This part is the swinging arm of a robot vacuum's left wheel and holds its motor and gears; 100,000 a year. From the pivot axis and the motor's mounting face: the motor is 27.7 mm across and 37.8 long, with a 10 mm boss and two M2.5 screws 8 mm off axis. Two gears turn on 2 mm pins at 16 and 37 mm. The 5 mm axle at 61 mm runs in a bush 8 mm across and 5 long, and its gear has a tip radius of 19.7. A lid closes the gears in 14 mm above the face. The arm swings in a 31.8 mm bearing, 22 to 25 mm behind the face. It drops 26 degrees from a flat stop 22.5 mm above the line of axes, and trips a switch near the bottom. A spring pulls toward the axle with 18 N, 34 mm above the pivot. Dust and hair are everywhere.

Everything here lies along parallel shafts, so one ABS moulding that opens along them can hold motor, pins and bush in line. It is a tub with 1.8 mm walls and a 2 mm floor. The axle end has a radius of 22.5 mm, which meets the upper stop and still leaves about 0.7 mm round the largest gear.

The motor sits inside the pivot: a sleeve surrounds its front two thirds and ends in a 31.4 mm journal, with 0.2 mm of running clearance all round. Pin holes are blind so the pins can't walk out, and crush ribs grip the bush.

The spring hooks into a horn 7 mm wide and 4 thick. Gussets widen its foot up to 22 mm from the pivot, so the narrow part sees 18 N × 12 mm = 216 N mm, and 216 / (4 × 7² / 6) = 6.6 MPa. That is low, as it must be for ABS under a steady pull. A 2 mm fin beside the horn works the switch.

The part in build123d (millimetres):

```python
"""Left gear case."""

import functools
import math
from build123d import *

WALL = 2.5
DRAFT = 0.5
FILLET = WALL / 2
GATE_ROOM = 0.6  # for the stub that a gate leaves
SMALL_PILOT = 1.75
SMALL_BOSS_D = 5
SIDES = (1, -1)  # left, right
PINION, FIRST_WHEEL = (0.5, 13, 0.4), (0.5, 51, -0.4)
FIRST_PINION, SECOND_WHEEL = (0.7, 13, 0.4), (0.7, 47, -0.4)
SECOND_PINION, OUTPUT_WHEEL = (0.8, 12, 0.4), (0.8, 48, -0.4)
FIRST_X = PINION[0] * (PINION[1] + FIRST_WHEEL[1]) / 2
SECOND_X = FIRST_X + FIRST_PINION[0] * (FIRST_PINION[1] + SECOND_WHEEL[1]) / 2
ARM = SECOND_X + SECOND_PINION[0] * (SECOND_PINION[1] + OUTPUT_WHEEL[1]) / 2
CASE_WALL = 1.8
CASE_FLOOR = 2
CASE_DEPTH = 14
GATE_R = 3.1
COLLAR_D = 4
GEAR_PIN_D = 2
GEAR_PIN_Z = -1
MOTOR_D = 27.7
MOTOR_BOSS = 10
MOTOR_SCREW = 8
ARM_CASE, ARM_SCREWS = [(0, 16.8), (ARM, 22.5)], [(x, s * y) for s in SIDES for x, y in ((21, 15.4), (47.5, 18.7))]
SLEEVE_D = 33
JOURNAL_D = 31.4
SLEEVE_L = 21.7
HORN_W = 7
HORN_T = 4
SPRING_ARM = 34
HORN_EYE = 2.2
HORN_WEB = 1.6
FIN_T = 2
HORN_GUSSET = (22, 13, 10)  # how high it reaches up the horn, and half the width and the level of its foot
AXLE_D = 4.96
AXLE_BUSH, AXLE_BUSH_Z = (5, 8, 5), (-3, 9.2)


def rect(x0, x1, y0, y1, r=0):
    with BuildSketch() as outline:
        with Locations(((x0 + x1) / 2, (y0 + y1) / 2)):
            RectangleRounded(abs(x1 - x0), abs(y1 - y0), r) if r else Rectangle(abs(x1 - x0), abs(y1 - y0))
    return outline.sketch


def disc(d, *places):
    with BuildSketch() as outline:
        with Locations(*(places or [(0, 0)])):
            Circle(d / 2)
    return outline.sketch


def polygon(*corners):
    """Corners are (u, v), or (u, v, radius)."""
    points = [c[:2] for c in corners]
    if sum(a[0] * b[1] - a[1] * b[0] for a, b in zip(points, points[1:] + points[:1])) < 0:
        points.reverse()
    with BuildSketch() as outline:
        Polygon(*points, align=None)
        for c in corners:
            if len(c) > 2:
                fillet(outline.vertices().sort_by_distance((*c[:2], 0))[0], c[2])
    return outline.sketch


def wrap(circles, grow=0):
    """The outline drawn tight round circles (x, radius) on the x axis."""
    circles = [(x, r + grow) for x, r in circles]
    edge = []
    for (x0, r0), (x1, r1) in zip(circles, circles[1:]):
        c = (r0 - r1) / (x1 - x0)
        edge += [(x + r * c, r * math.sqrt(1 - c * c)) for x, r in ((x0, r0), (x1, r1))]
    with BuildSketch() as outline:
        with BuildLine():
            for s in SIDES:
                run = [(x, s * y) for x, y in edge]
                for k in range(len(run) - 1):
                    RadiusArc(run[k], run[k + 1], s * circles[(k + 1) // 2][1]) if k % 2 else Line(run[k], run[k + 1])
            for (x, y), tip in ((edge[0], circles[0][0] - circles[0][1]), (edge[-1], sum(circles[-1]))):
                ThreePointArc((x, y), (tip, 0), (x, -y))
        make_face()
    return outline.sketch


def prism(outline, start, end, along="z", taper=DRAFT, r=0):
    """Full size at start, drafted toward end, and rounded there with r. Along x the sketch shows (y, z), along y it shows (x, z)."""
    plane, way = {"z": (Plane.XY, 1), "x": (Plane.YZ, 1), "y": (Plane.XZ, -1)}[along]
    plane, length = plane.offset(way * start), way * (end - start)
    with BuildPart() as body:
        extrude(plane * outline, length, dir=plane.z_dir)
        if taper:
            neutral = Plane(plane.origin, z_dir=plane.z_dir * length)
            sides = lambda solid: [f for f in solid.faces() if abs(f.normal_at().dot(plane.z_dir)) < 0.5]
            add([solid.draft(sides(solid), neutral, taper) for solid in body.solids()], mode=Mode.REPLACE)
        if r:
            fillet(body.faces().group_by(Axis(plane.origin, plane.z_dir * length))[-1].edges(), r)
    return body.part


def pad(outline, start, end, along="z", taper=DRAFT, r=0):
    add(prism(outline, start, end, along, taper, r))


def pocket(outline, start, end, along="z", taper=DRAFT, r=0):
    add(prism(outline, start, end, along, taper, r), mode=Mode.SUBTRACT)


def upstand(outline, start, floor, end, root=FILLET, taper=DRAFT, r=0, along="z"):
    """A wall or boss that starts within a floor, and leaves it at that level with a fillet."""
    with BuildSketch() as foot:
        add(outline)
        offset(amount=1.6 * root)
    with BuildPart() as body:
        plate(foot.sketch, start, floor, along)
        pad(outline, start, end, along, taper, r)
        fillet(body.edges(Select.NEW).filter_by_position(getattr(Axis, along.upper()), floor - 0.01, floor + 0.01), root)
    return body.part


def plate(outline, start, end, along="z"):
    pad(outline, start, end, along, 0)


def pierce(outline, start, end, along="z"):
    pocket(outline, start, end, along, 0)


def ring(inner, outer, *places):
    return disc(outer, *places) - disc(inner, *places)


def ribbed_seat(d, at, mouth, bottom):
    """A drafted bore whose crush ribs grip a bush."""
    ribs = [Pos(*at) * Rot(0, 0, 45 * k) * rect(-d, d, -0.6, 0.6) for k in range(4)]
    add(prism(disc(d + 0.5, at), mouth, bottom, taper=1) - [prism(rib, mouth, bottom, taper=0) for rib in ribs], mode=Mode.SUBTRACT)
    pierce(disc(d - 0.08, at), mouth, bottom)


def gate_groove(x):
    return ring(COLLAR_D, 2 * GATE_R + 3.6, (x, 0))


def gear_case(circles, screws, pins):
    """The tub, motor seat, pin seats and screw bosses that all gear cases share."""
    pad(wrap(circles), CASE_DEPTH, 0, taper=1)
    pad(disc(SMALL_BOSS_D + 0.6, *screws), CASE_DEPTH, 0, taper=1)
    pocket(wrap(circles, -CASE_WALL), CASE_DEPTH, CASE_FLOOR, taper=1, r=CASE_WALL / 2)
    pad(disc(SMALL_BOSS_D, *screws), CASE_FLOOR, CASE_DEPTH, taper=1)
    pocket(disc(SMALL_PILOT + 0.05, *screws), CASE_DEPTH, CASE_FLOOR + 6.5, taper=0.7)
    for x, foot in pins:
        if foot < 0:
            plate(disc(4, (x, 0)), 0, foot - 1)
        pierce(disc(GEAR_PIN_D - 0.03, (x, 0)), CASE_FLOOR, foot)  # blind here and in the lid, so that no pin can walk out
    pierce(disc(MOTOR_BOSS + 0.1) + disc(2.8, (0, MOTOR_SCREW), (0, -MOTOR_SCREW)), 0, CASE_FLOOR)


ARM_PINS = [(FIRST_X, GEAR_PIN_Z), (SECOND_X, GEAR_PIN_Z)]


@functools.cache
def make_left_gear_case():
    axle, w = (ARM, 0), HORN_W / 2
    with BuildPart() as case:
        pad(disc(SLEEVE_D), 0, -SLEEVE_L, taper=0.7)
        pad(disc(JOURNAL_D), -SLEEVE_L, -SLEEVE_L - 3, taper=0.7)
        add(upstand(disc(AXLE_BUSH[1] + 4, axle), CASE_FLOOR / 2, 0, AXLE_BUSH_Z[0] - 1.4, CASE_WALL / 2, taper=1))
        r = SLEEVE_D / 2
        root = polygon((r - 1, 1), (r + 1, 1), (r + 1, 0), (r, 0, CASE_WALL / 2), (r - 0.2, -2), (r - 1, -2))
        revolve(Rot(0, 0, -70) * (Plane.XZ * root), Axis.Z, 140)  # fillet, where the floor reaches past the sleeve
        gear_case(ARM_CASE, ARM_SCREWS, ARM_PINS)
        pierce(gate_groove(SECOND_X), CASE_FLOOR, CASE_FLOOR - GATE_ROOM)
        pocket(disc(MOTOR_D + 0.8), -SLEEVE_L - 3, 0, taper=0.7, r=CASE_WALL / 2)
        ribbed_seat(AXLE_BUSH[1], axle, CASE_FLOOR, AXLE_BUSH_Z[0])
        pierce(disc(AXLE_D + 0.6, axle), AXLE_BUSH_Z[0], AXLE_BUSH_Z[0] - 1.4)
        eye = disc(HORN_EYE, (w - HORN_WEB - HORN_EYE / 2, SPRING_ARM))
        neck, foot, level = HORN_GUSSET
        half = [(foot, level), (w, neck, 3), (w, SPRING_ARM + 4, 1)]
        horn = polygon(*half, *[(-u, *rest) for u, *rest in reversed(half)]) - wrap(ARM_CASE, -1.4)
        pad(horn - eye, CASE_DEPTH, CASE_DEPTH - HORN_T, taper=0.7)  # horn, with an eye for the spring's hook; gussets spread its steady pull into the wall
        pad(rect(0.1 - w, FIN_T + 0.1 - w, ARM_CASE[0][1] - 1.4, SPRING_ARM), CASE_DEPTH - HORN_T, CASE_FLOOR)  # fin that trips the drop switch
    return case.part


result = make_left_gear_case()
```
